In a stack of three gears on one axis, the middle one drives a steel tube of 25 mm diameter through a low 6 x 4 x 16 mm key, which stands 1.5 mm out of the tube, and also links the bearings of its two neighbours. Its pinion has 17 teeth of module 2 at a distance of 56 mm. With the rear edge of the pinion's 14 mm wide teeth as zero, a 20 x 32 x 7 ball bearing from the rear neighbour has its outer ring at 0 to 7 mm, the tube begins at 9 mm with its key centred at 21 mm, and a 40 x 52 x 7 ball bearing for the front neighbour has its inner ring at 25 to 32 mm. Torque peaks at 18.4 N m in an oil bath; 300 a year.

With 56 mm between centres the gear has 39 teeth and measures 82 mm over them. Everything else follows from letting one piece hold both bearings, so that the stack stays concentric without a frame between the gears.

At the rear, a recess of 32 mm takes the outer ring with a sliding fit. Its floor opens to 28 mm for another millimetre, so the inner ring can turn without rubbing. At the front, a neck of 43 mm ends in a shoulder and a 40 mm journal, 0.012 mm over size, on which the inner ring sits tight.

The bore runs over the tube to the front end, with the keyway along it. The key carries 18.4/0.0125 = 1,470 N. Under the front journal 4.7 mm of wall remains above the keyway.

The blank is turned from 16MnCr5, broached, hobbed, case-hardened and superfinished. Bore and bearing seats are ground last, since hardening moves them.

The model, in build123d:

```python
"""J5 gear, the middle one of the stack. z runs forward; the brief's zero, the rear edge of the teeth, lies at z = -7."""

import math
from typing import NamedTuple
from build123d import *

CENTRE = (0, 0)
PITCH = {4: 0.7, 5: 0.8, 6: 1, 8: 1.25, 10: 1.5, 12: 1.75, 16: 2, 20: 2.5}
DRILL_POINT = 140
LEAD_IN = 0.5
FIT = 0.04  # goes onto the bore, so that it slides over the tube
PRESS = 0.012  # of a bearing's inner ring on an m5 journal
SLIDE = 0.012  # of its outer ring in an H7 seat


def polar(radius, degrees, centre=CENTRE):
    return centre[0] + radius * math.cos(math.radians(degrees)), centre[1] + radius * math.sin(math.radians(degrees))


def span(a0, a1, b0, b1):
    return [(a0, b0), (a1, b0), (a1, b1), (a0, b1)]


KEY_PROUD = {4: 1.5, 5: 2, 6: 2.5, 8: 3, 10: 3}  # keys of the high form, DIN 6885-1; the tube's low key stands out 1.5, which leaves 1.3 free above it
BACKLASH = 0.12
MODULE = 2
STACK_TEETH = 39
GEAR_WIDE = 14
J5_GEAR_AT = -7
J4_GEAR_AT = 18
TUBE_D = 25
TUBE_KEY = 6
WAY = {"X": Vector(1, 0, 0), "Y": Vector(0, 1, 0), "Z": Vector(0, 0, 1)}
ACROSS = {"X": Plane.YZ, "Y": Plane.XZ, "Z": Plane.XY}
CUT = Mode.SUBTRACT


def level(axis, station):
    return Plane(origin=WAY[axis] * station, x_dir=ACROSS[axis].x_dir, z_dir=ACROSS[axis].z_dir)


def along(axis, at=CENTRE, station=0, sense=1):
    """The place of something drawn about z that lies along an axis."""
    return Plane(origin=level(axis, station).from_local_coords(at), x_dir=ACROSS[axis].x_dir, z_dir=WAY[axis] * sense).location


def outline_sketch(plane, outline, radius=0):
    with BuildSketch(plane) as sketch:
        with BuildLine():
            Polyline(*outline, close=True)
        make_face()
        if radius:
            fillet(sketch.vertices(), radius)
    return sketch.sketch


def slab(outline, axis, start, end, radius=0, mode=Mode.ADD):
    extrude(outline_sketch(level(axis, start), outline, radius), amount=end - start, dir=WAY[axis], mode=mode)


def revolved(profile):
    with BuildPart() as body:
        revolve(outline_sketch(Plane.XZ, [(d / 2, z) for d, z in profile]), Axis.Z)
    return body.part


def turned(profile, axis="Z", at=(CENTRE,), mode=Mode.ADD, frame=Location()):
    """Revolves a closed profile of (diameter, station) at each place."""
    body = revolved(profile)
    with Locations(*[frame * along(axis, p) for p in at]):
        add(body, mode=mode)


def tap_drill(cut):
    """Diameter and floor of the hole that is drilled for a tap or a reamer."""
    if cut.kind == "tap":
        return round(cut.d - PITCH[cut.d] + 0.01, 1), cut.floor - cut.up * 1.7 * PITCH[cut.d]
    return (round(cut.d - 0.2, 1), cut.floor - cut.up) if cut.kind == "ream" else (cut.d, cut.floor)


def point_long(d, point=DRILL_POINT):
    return d / 2 / math.tan(math.radians(point / 2))


def machine(cuts):
    """Takes the listed features out of the piece."""
    cutters = []
    for c in cuts:
        if c.kind == "pocket":
            extrude(outline_sketch(Plane(c.frame * level(c.axis, c.mouth).location), c.at, c.d / 2), amount=c.floor - c.mouth, dir=way(c.frame, WAY[c.axis]), mode=CUT)
            continue
        if c.kind == "seat":
            profile = [(0, c.mouth), (c.d + 2 * LEAD_IN, c.mouth), (c.d, c.mouth - c.up * LEAD_IN), (c.d, c.floor), (0, c.floor)]
        elif c.kind == "spigot":
            profile = [(c.island - 2 * LEAD_IN, c.mouth), (c.d, c.mouth), (c.d, c.floor), (c.island, c.floor), (c.island, c.mouth - c.up * LEAD_IN)]
        elif c.kind in ("face", "counterbore"):
            profile = [(c.island, c.mouth), (c.d, c.mouth), (c.d, c.floor), (c.island, c.floor)]
        else:
            d, floor = tap_drill(c)
            step = [(d, c.floor), (d, floor)] if d != c.d else []
            profile = [(0, c.mouth), (c.d, c.mouth), (c.d, c.floor), *step, (0, floor - c.up * point_long(d, c.point))]
        cutters += copies([c.frame * along(c.axis, at) for at in c.at], revolved(profile))
    if cutters:
        add(cutters, mode=CUT)


def copies(frames, piece):
    return [frame * piece for frame in frames]


def spot(frame, *point):
    return tuple((frame * Pos(*point)).position)


def way(frame, direction):
    return tuple(Vector(spot(frame, *direction)) - frame.position)


class Round(NamedTuple):
    """A turned piece: its outside and its bore as (diameter, station), both from the low end up."""
    outside: list
    inside: list

    @property
    def profile(self):
        return self.outside + (self.inside or [(0, self.outside[0][1]), (0, self.outside[-1][1])])[::-1]


def steps(start, *lengths, lead=-LEAD_IN):
    """A stepped diameter from (diameter, end station) pairs, chamfered at both ends; a bore takes a positive lead."""
    points = []
    for d, end in lengths:
        points += [(d, start), (d, end)]
        start = end
    (d0, z0), (d1, z1) = points[0], points[-1]
    first = [(d0 + 2 * lead, z0), (d0, z0 + abs(lead))] if d0 else [(0, z0)]
    last = [(d1, z1 - abs(lead)), (d1 + 2 * lead, z1)] if d1 else [(0, z1)]
    return first + points[1:-1] + last


def bores(start, *lengths):
    return steps(start, *lengths, lead=LEAD_IN)


def keyway_top(shaft, key):
    return shaft / 2 + KEY_PROUD[key] + 0.3


def keyway(shaft, key, start, end):
    slab(span(0, keyway_top(shaft, key), -key / 2, key / 2), "Z", start, end, mode=CUT)


def tooth_angle(module, teeth, radius, backlash=BACKLASH):
    """Half the angle that an involute tooth of 20 degrees takes up at a radius."""
    pitch = module * teeth / 2
    roll = [math.acos(min(1, pitch * math.cos(math.radians(20)) / r)) for r in (pitch, radius)]
    return math.degrees((math.pi * module / 2 - backlash) / (2 * pitch) + math.tan(roll[0]) - roll[0] - math.tan(roll[1]) + roll[1])


def spur_teeth(module, teeth, start, end):
    """Cuts the gaps into a turned blank; a tooth stands on +x."""
    pitch = module * teeth / 2
    root, tip = pitch - 1.25 * module, pitch + 1.1 * module
    foot = max(root + 0.1, pitch * math.cos(math.radians(20)))
    left, right = ([polar(r, side * (180 / teeth - tooth_angle(module, teeth, r))) for r in (root, foot, pitch, tip)] for side in (1, -1))
    with BuildSketch(Plane.XY.offset(start)) as gap:
        with BuildLine():
            Polyline(left[1], left[0], right[0], right[1])
            ThreePointArc(*right[1:])
            Polyline(right[3], (tip + 1, 0), left[3])
            ThreePointArc(*left[1:])
        make_face()
    cutter = extrude(gap.sketch, amount=end - start, dir=WAY["Z"], mode=Mode.PRIVATE)
    with PolarLocations(0, teeth, 180 / teeth):
        add(cutter, mode=CUT)


def tip_d(teeth, module=MODULE):
    return module * (teeth + 2)


def keyed_gear(blank, teeth, key, cuts=()):
    with BuildPart() as gear:
        turned(blank.profile)
        spur_teeth(*teeth)
        keyway(*key)
        machine(cuts)
    return gear.part


J5_GEAR = (Round(steps(J5_GEAR_AT, (tip_d(STACK_TEETH), J5_GEAR_AT + GEAR_WIDE), (43, J4_GEAR_AT), (40 + PRESS, J4_GEAR_AT + 7)), bores(J5_GEAR_AT, (32 + SLIDE, J5_GEAR_AT + 7), (28, J5_GEAR_AT + 8), (TUBE_D + FIT, J4_GEAR_AT + 7))),
           (MODULE, STACK_TEETH, J5_GEAR_AT, J5_GEAR_AT + GEAR_WIDE), (TUBE_D, TUBE_KEY, J5_GEAR_AT + 7, J4_GEAR_AT + 7))

result = keyed_gear(*J5_GEAR)
```
